- Function: shut a clutch slave cylinder's bleed port, and let air out through a hose when loosened.
- Datum: the port's outer face; depths run inward.
- Port: M7 x 1 with 11 mm of full thread in a 6 mm drilled hole. A 3 mm fluid passage starts at its bottom, with its rim 15.9 mm deep.
- Tools: 8 mm spanner, 5 mm hose.
- Dust cap: snaps over a 6 mm bead. It sits 10 mm above the datum and has 6.7 mm of height inside.
- Tightening: 8 N m.
- Fluid: DOT 3 or DOT 4 at 3 MPa, 10 MPa proof.
- Exposed to road salt, yet must come loose years later.
- 50,000 pieces a year.

I let the screw seal metal to metal, so there is no washer to lose. Its 90° cone bites the rim of the 3 mm passage.

Air leaves through a 1.5 mm cross hole between cone and thread, then a 3 mm axial hole. When the cone is tight, both are shut off. Half a turn lifts it 0.5 mm and opens about π x 3 x 0.35 = 3.3 mm² at the seat, more than the cross hole's 1.8 mm².

The thread reaches 10 mm into the port. At its root, 5.8 mm round the 3 mm hole, 8 N m gives about 225 MPa in shear. I therefore use 23MnB4 steel, hardened, with zinc plating against salt.

Cone, 8 mm hexagon and nipple are headed from wire. The thread and the nipple's neck are rolled, and the two holes drilled. The nipple has a 4.8 mm neck behind a 6 mm bead, which holds hose and cap.

The part in CadQuery (millimetres):

```python
"""Bleed screw. Its cone shuts the seat; once it is lifted, air passes the nose into the cross hole and out of the nipple."""

import math
import cadquery as cq


def tan(angle):
    return math.tan(math.radians(angle))


def point(d):
    """The length of a drill's point."""
    return d / 2 / tan(POINT / 2)


POINT = 118
M7X1 = (7, 1, 11, 2.5, 15)
PASSAGE_D = 3
HEX_AF = 8
HEX_Z = 6
HEX_TOP = 10
HEX_BEVEL = 0.5
THREAD_TOP = 3
RUN_OUT = 0.7
SHANK_D = 6.3
THREAD_END, NOSE_D, TIP_D, CROSS_D, CROSS_Z, AXIAL_D = -10, 5.4, 2, 1.5, -12.4, 3
NIPPLE_D, NIPPLE_NECK_D, NIPPLE_TIP_D, NIPPLE_Z, NIPPLE_BEAD, NIPPLE_TOP = 6, 4.8, 4.5, 12.5, 1, 16.5  # for a 5 mm hose
SEAT_Z = -M7X1[-1] - point(M7X1[0] - M7X1[1]) + point(PASSAGE_D)  # the rim of the passage, which the 90 degree cone bites


def revolved(corners):
    """A round solid about Z from corners (r, z)."""
    return cq.Workplane("XZ").polyline(corners).close().revolve(360, (0, 0, 0), (0, 1, 0))


def drilled(d, depth):
    return revolved([(0, 0), (d / 2, 0), (d / 2, -depth), (0, -depth - point(d))])


r, nose, shank, neck, bead, flat = M7X1[0] / 2, NOSE_D / 2, SHANK_D / 2, NIPPLE_NECK_D / 2, NIPPLE_D / 2, HEX_AF / 2
corner, apex = flat + HEX_BEVEL / tan(30), SEAT_Z - PASSAGE_D / 2

screw = revolved([(0, apex + TIP_D / 2), (TIP_D / 2, apex + TIP_D / 2), (nose, apex + nose), (nose, THREAD_END - r + nose),
                  (r, THREAD_END), (r, THREAD_TOP - RUN_OUT), (shank, THREAD_TOP), (shank, HEX_Z),
                  (flat, HEX_Z), (corner, HEX_Z + HEX_BEVEL), (corner, HEX_TOP - HEX_BEVEL), (flat, HEX_TOP),
                  (neck, HEX_TOP), (neck, NIPPLE_Z), (bead, NIPPLE_Z), (bead, NIPPLE_Z + NIPPLE_BEAD),
                  (NIPPLE_TIP_D / 2, NIPPLE_TOP), (0, NIPPLE_TOP)])
hexagon = cq.Workplane("XY").polygon(6, HEX_AF / math.cos(math.radians(30))).extrude(NIPPLE_TOP, both=True)
axial_hole = drilled(AXIAL_D, NIPPLE_TOP - CROSS_Z).translate((0, 0, NIPPLE_TOP))
cross_hole = drilled(CROSS_D, nose).rotate((0, 0, 0), (1, 0, 0), 90).translate((0, -nose, CROSS_Z))

result = screw.intersect(hexagon).cut(axial_hole).cut(cross_hole)
```
